This is the bed of a 750 mm belt-driven slide. Datum in mm: x along the travel from the middle, y across, z up from the rail seats.

- Rails: 15 wide, 910 long, at y ±35.5; M3 every 80 from x −440 to 440.
- Stepper below at x 455: 38.1 pilot, M4 on a 47.14 square. Pulley and idler flanges, 25 mm, reach z −1.5.
- Idler pin, 10.5 thick, at x −439, moves 6 each way with M4 screws at y ±19. Jacked off 4 mm pins at x −418.5, y ±10.
- Sensor M8 × 1, x −376.
- Stop blocks: M4 at x ±476.5 and ±486.5, y ±35.5; 700 N each at z 22.
- Supports below: M4, x −480, −40, 400, y ±19.5.
- End plates at x ±493: M3, y ±47, z −0.8.

Carriage above z 16 and outside y ±61; its guide blocks, 32 wide over each rail, reach down to z 4. Loaded slide: 13 kg. Dusty air. 300 a year.

The section is the same from end to end, so I extrude it in 6063 and saw it to 986 mm. Milled from 120 × 20 mm bar, 72 % would become chips.

A 5 mm web carries everything. Side walls 3 mm thick rise to z 15, which leaves 1 mm under the carriage, and the 120 mm width leaves 1 mm beside it. A trough 30 mm wide and 2 mm deep lets the idler's flange turn 0.5 mm clear.

An extruded face isn't straight enough for rails, so their seats are milled, along with 3 mm shoulders on the outer sides to push them against.

The stop blocks' M4 threads use the full web. A 700 N blow at z 22 pulls the farther screw with about 850 N, some 27 MPa in the thread.

The idler gets an 11 × 23 mm slot between two of 4.5 × 16.5 mm for its screws. The pin holes are reamed and the ends tapped in a jig. The body is anodised last.

CAD program (build123d, mm):

```python
"""Y body."""

from collections import namedtuple
from build123d import *

WALL = 3
MEMBER_Y = (-480, -40, 400)
Guide = namedtuple("Guide", "rail_w rail_h block_w block_l height gap holes thread_depth offset")
MGN15C = Guide(15, 10, 32, 42, 16, 4, (20, 25), 4, 35.5)
Stage = namedtuple("Stage", "travel guide rail_l rail_holes rail_screws blocks carriage_l anchor motor idler sensor")
Y_STAGE = Stage(750, MGN15C, 910, range(-440, 441, 40), range(-440, 441, 80), (-55, 55), 210, 0, 455, -439, -376)
WEB, TROUGH_W, TROUGH_DEPTH, MOUNT_PITCH = 5, 30, 2, 39
STEPPER_HOLES = 47.14
STEPPER_PILOT = 38.1
END_BLOCK = (22, 15, 28)
END_BLOCK_SCREWS = 10
RAIL_SHOULDER = 3
TENSIONER_SIZE = (24, 52)
TENSIONER_SCREWS = 38
SLACKEN, TIGHTEN, Y_TIGHTEN = 6, 3, 6  # the idler slides in to let the belt over the flanges, and out to tension it
JACK_SCREWS = 20
JACK_OUT = SLACKEN + 0.5
PIN_COLLAR = 10.5
DOWEL_PRESS = 0.03
Y_W = 120
Y_L = 986
Y_WALL_TOP = 15
Y_BODY_PORT = (47, -0.8)
Y_STOP = 481.5
Z_STOP = 112
PITCH = {3: 0.5, 4: 0.7, 5: 0.8, 6: 1, 8: 1.25, 12: 1.75}
CLEAR = {3: 3.4, 4: 4.5, 5: 5.5, 6: 6.6}
DOWN = (0, 0, -1)
RIGHT = (1, 0, 0)
CUT = Mode.SUBTRACT
STANDING = (Align.CENTER, Align.CENTER, Align.MIN)
Feature = namedtuple("Feature", "kind size at way depth more")
hole_table = []


def grid(dx, dy, x=0, y=0):
    """The four corners of a hole pattern."""
    return [(x + i * dx / 2, y + j * dy / 2) for i, j in ((-1, -1), (1, -1), (1, 1), (-1, 1))]


def pair(spacing, middle=0):
    return middle - spacing / 2, middle + spacing / 2


def level(points, z):
    return [(x, y, z) for x, y in points]


def patch(xs, ys, mode=Mode.ADD, r=0):
    """A rectangle of a sketch, between two x and two y."""
    with Locations((sum(xs) / 2, sum(ys) / 2)):
        w, h = abs(xs[1] - xs[0]), abs(ys[1] - ys[0])
        RectangleRounded(w, h, r, mode=mode) if r else Rectangle(w, h, mode=mode)


def rod(d, points, way, length, mode=Mode.ADD):
    with Locations(*[Plane(p, z_dir=way).location for p in points]):
        Cylinder(d / 2, length, align=STANDING, mode=mode)


def noted(kind, size, points, way, depth, **more):
    hole_table.extend(Feature(kind, size, tuple(p), tuple(way), depth, more) for p in points)


def drilled(d, points, way, depth, kind="drill"):
    """A hole through a wall of that depth; kind: drill, ream, bore, flat for a flat-bottomed one, or seat for one bored to a shoulder."""
    rod(d, points, way, depth, CUT)
    noted(kind, d, points, way, depth)


def tapped(d, points, way, depth, blind=False, pitch=None):
    """A thread at its major diameter. A blind one is drilled three pitches further."""
    pitch = pitch or PITCH[d]
    rod(d, points, way, depth, CUT)
    if blind:
        rod(d - pitch, points, way, depth + 3 * pitch, CUT)
    noted("tap", d, points, way, depth, pitch=pitch, blind=blind)


def window(size, r, points, way, depth, along=RIGHT, kind="window"):
    """A milled opening, its first size along the given direction; kind: window, slot for a blind one that fits, or groove for one of the cutter's width."""
    with BuildSketch(*[Plane(p, x_dir=along, z_dir=way) for p in points]) as opening:
        SlotOverall(*size) if 2 * r >= size[1] else RectangleRounded(*size, r)
    extrude(opening.sketch, depth, dir=way, mode=CUT)
    noted(kind, size, points, way, depth, r=r, along=along)


def spot(frame, point):
    return tuple(round(v, 4) for v in (frame * Pos(*point)).position)


def heading(frame, way):
    return tuple(round(v, 6) for v in (frame * Pos(*way)).position - frame.position)


def rail_screws(stage):
    return [(x, y) for y in pair(2 * stage.guide.offset) for x in stage.rail_screws]


def rail_seat(stage):
    """The inner and outer edge of a rail; the shoulder stands at the outer."""
    return pair(stage.guide.rail_w, stage.guide.offset)


def jack_pins(stage):
    return [(stage.idler + TENSIONER_SIZE[0] / 2 + JACK_OUT + 2, y) for y in pair(JACK_SCREWS)]


def end_blocks(stage):
    """They stand in line with the rails, against their shoulders: two at each end of this slide, along x. The other case serves a shorter, upright slide."""
    y = rail_seat(stage)[1] - END_BLOCK[1] / 2
    return grid(2 * Y_STOP, 2 * y) if stage is Y_STAGE else [(Z_STOP, y)]


def end_block_screws(stage):
    return [(x, y) for middle, y in end_blocks(stage) for x in pair(END_BLOCK_SCREWS, middle)]


def stage_seats(stage, frame=Location()):
    """What a belt axis needs in its web: rail threads, motor seat, tensioner slots and sensor thread"""
    down, along = heading(frame, DOWN), heading(frame, RIGHT)
    tighten = Y_TIGHTEN if stage is Y_STAGE else TIGHTEN

    def on(points):
        return [spot(frame, p) for p in level(points, 0)]

    tapped(3, on(rail_screws(stage)), down, WEB)
    drilled(STEPPER_PILOT + 0.1, on([(stage.motor, 0)]), down, WEB, "bore")
    drilled(CLEAR[4], on(grid(STEPPER_HOLES, STEPPER_HOLES, stage.motor)), down, WEB)
    for width, ys in ((PIN_COLLAR + 0.5, [0]), (CLEAR[4], pair(TENSIONER_SCREWS))):
        window((width + SLACKEN + tighten, width), width / 2, on([(stage.idler + (SLACKEN - tighten) / 2, y) for y in ys]), down, WEB, along)
    drilled(4 - DOWEL_PRESS, [spot(frame, p) for p in level(jack_pins(stage), -TROUGH_DEPTH)], down, WEB - TROUGH_DEPTH, "ream")
    tapped(8, on([(stage.sensor, 0)]), down, WEB, pitch=1)


half = Y_W / 2
with BuildPart() as body:
    with BuildSketch(Plane.YZ):
        patch(pair(Y_W), (-WEB, 0))
        patch(pair(TROUGH_W), (-TROUGH_DEPTH, 0), CUT)
        for s in (-1, 1):
            patch((s * rail_seat(Y_STAGE)[1], s * 51), (0, RAIL_SHOULDER))
            patch((s * (half - WALL), s * half), (0, Y_WALL_TOP))
            patch((s * (half - 0.8), s * half), (7, 9), CUT)
    extrude(amount=Y_L / 2, both=True)
    stage_seats(Y_STAGE)
    tapped(4, level(end_block_screws(Y_STAGE), 0), DOWN, WEB)
    drilled(CLEAR[4], [(x, y, 0) for x in MEMBER_Y for y in pair(MOUNT_PITCH)], DOWN, WEB)
    for end in (-1, 1):
        tapped(3, [(end * Y_L / 2, y, Y_BODY_PORT[1]) for y in pair(2 * Y_BODY_PORT[0])], (-end, 0, 0), 8, True)

result = body.part
```
